- Lifts one corner of a palm-sized indoor quadcopter, turning anticlockwise seen from above.
- Lift: 9 g in hover at about 16,900 rpm, and 19 g at 24,400 rpm, where the motor gives 0.95 mN m.
- Datum: the top of the motor's tower, which is 9.2 mm across. A plain 1.0 mm steel shaft rises 4.8 mm above it.
- The next propellers turn on axes 65 mm away, at the same height.
- A guard's rail passes outside at radius 37 mm. Its struts lie 2.9 mm below the datum out to radius 23 mm, then curve up to the rail.
- It strikes furniture now and then. The user pulls it off and presses on a new one by hand.
- 400,000 a year.

With axes 65 mm apart, a 55 mm propeller leaves 10 mm between neighbours. Two blades and the hub are one PA6 moulding, tough enough for knocks.

The blades are cambered plates, widest at 7.1 mm at radius 12. They pitch about 14 degrees at radius 17 and 11 at 25.5, since the tip moves faster. Over most of their length they are 0.6 mm thick. Flight loads don't ask for more: at radius 8, half of the 19 g lift on an 11 mm lever gives 1 N mm, or about 3 MPa, and the spin adds less. What sets the thickness is how thin the melt will fill. 

The hub is 3.9 mm across and stands 1 mm clear of the tower. Its 1.1 mm bore is loose on the shaft; three flats on a 0.95 mm circle do the gripping. I expect it to pull off at about 25 N, to be tested. The bore's blind end sets the height.

The model, in FreeCAD:

```python
"""Propeller CCW. The origin is on the axis at the hub's foot, 1 mm above the top of the tower, with z up. TOWER_TOP, HUB_Z and MOTOR_Z are heights above the floor that the quadcopter stands on."""

import math

import FreeCAD as App
import Part
from FreeCAD import Vector

WALL = 0.9
TOWER_TOP = 31
HUB_Z, HUB_D, HUB_HEIGHT = 32, 3.9, 6.3
HUB_BORE, HUB_LANDS = 1.1, 0.95  # the shaft presses three flats in a clear bore, which let go at about 25 N; the core pin holds 0.025
BLADE = [(1, 2.6, 3.2, 2.1, 1), (4, 5.2, 3.35, 1.55, 0.8), (8, 6.7, 3.4, 1.25, 0.65), (12, 7.1, 3.4, 1.3, 0.6), (17, 6.6, 3.4, 1.7, 0.6),
         (22, 5.2, 3.35, 2.2, 0.6), (25.5, 3.5, 3.3, 2.6, 0.6), (27, 2, 3.25, 2.9, 0.5), (27.5, 0.9, 3.2, 3.05, 0.35)]  # radius, chord, height of the leading and of the trailing edge over the hub's foot, thickness; as thin as the melt will fill
BLADE_EDGE, BLADE_CAMBER, BLADE_CHORD = 0.25, 0.4, 7  # the camber holds at this chord
BLADE_SECTION = [(0, 0), (0.15, 0.75), (0.35, 1), (0.65, 1), (0.85, 0.85), (1, 0)]  # a cambered plate: place along the chord from the trailing edge, share of the thickness
MOTOR_LENGTH = 16.5
SHAFT_OUT = 6
END_PLAY = 0.3
MOTOR_Z = TOWER_TOP - WALL - END_PLAY - MOTOR_LENGTH


def camber_line(chord, lead, trail, swell=0):
    """Points (y, z) along the middle of a blade's section, the leading edge at +y; with a swell, along its back or its face."""
    rise = BLADE_CAMBER * chord / BLADE_CHORD
    return [(chord * (u - 0.5), trail + (lead - trail) * u + rise * 4 * u * (1 - u) * (0.7 + 0.6 * u) + swell * share) for u, share in BLADE_SECTION]


def spline(points):
    curve = Part.BSplineCurve()
    curve.interpolate(points)
    return curve.toShape()


def blade_section(radius, chord, lead, trail, thick):
    """A cambered section with a blunt edge fore and aft."""
    upper, lower = [[Vector(radius, y, z + side * BLADE_EDGE / 2) for y, z in camber_line(chord, lead, trail, side * (thick - BLADE_EDGE) / 2)] for side in (1, -1)]
    return Part.Wire([spline(upper), Part.makeLine(upper[-1], lower[-1]), spline(lower[::-1]), Part.makeLine(lower[0], upper[0])])


hand = 1
origin, up = Vector(0, 0, 0), Vector(0, 0, 1)

blade = Part.makeLoft([blade_section(*row) for row in BLADE], True, False, False, 8)

shoulder, depth = HUB_HEIGHT - HUB_D / 2 - 0.15, MOTOR_Z + MOTOR_LENGTH + SHAFT_OUT - HUB_Z
outline = Part.makePolygon([Vector(0, y, z) for y, z in [
    (0, HUB_HEIGHT), (0, depth), (HUB_BORE / 2, depth), (HUB_BORE / 2, 0.3), (HUB_BORE / 2 + 0.25, 0), (HUB_D / 2, 0), (HUB_D / 2, shoulder)]])
# the dome leaves the hub's side without a kink
rise = HUB_HEIGHT - shoulder
dome_r = ((HUB_D / 2) ** 2 + rise ** 2) / HUB_D
half_turn = math.atan2(rise, dome_r - HUB_D / 2) / 2
dome = Part.Arc(Vector(0, HUB_D / 2, shoulder),
                Vector(0, HUB_D / 2 - dome_r + dome_r * math.cos(half_turn), shoulder + dome_r * math.sin(half_turn)),
                Vector(0, 0, HUB_HEIGHT)).toShape()
hub = Part.Face(Part.Wire(outline.Edges + [dome])).revolve(origin, up, 360)

land_profile = Part.makePolygon([Vector(x, -HUB_BORE / 3, z) for x, z in [
    (HUB_BORE / 2 + 0.1, 0.25), (HUB_BORE / 2 + 0.1, depth), (HUB_LANDS / 2, depth), (HUB_LANDS / 2, 0.75), (HUB_BORE / 2 + 0.1, 0.25)]])
land = Part.Face(land_profile).extrude(Vector(0, 2 * HUB_BORE / 3, 0))
hub = hub.multiFuse([land.rotated(origin, up, angle) for angle in (0, 120, 240)]).removeSplitter()

propeller = hub.multiFuse([blade, blade.rotated(origin, up, 180)]).removeSplitter()
if hand < 0:
    propeller = propeller.mirror(origin, Vector(0, 1, 0))

result = propeller
Part.show(result)
```
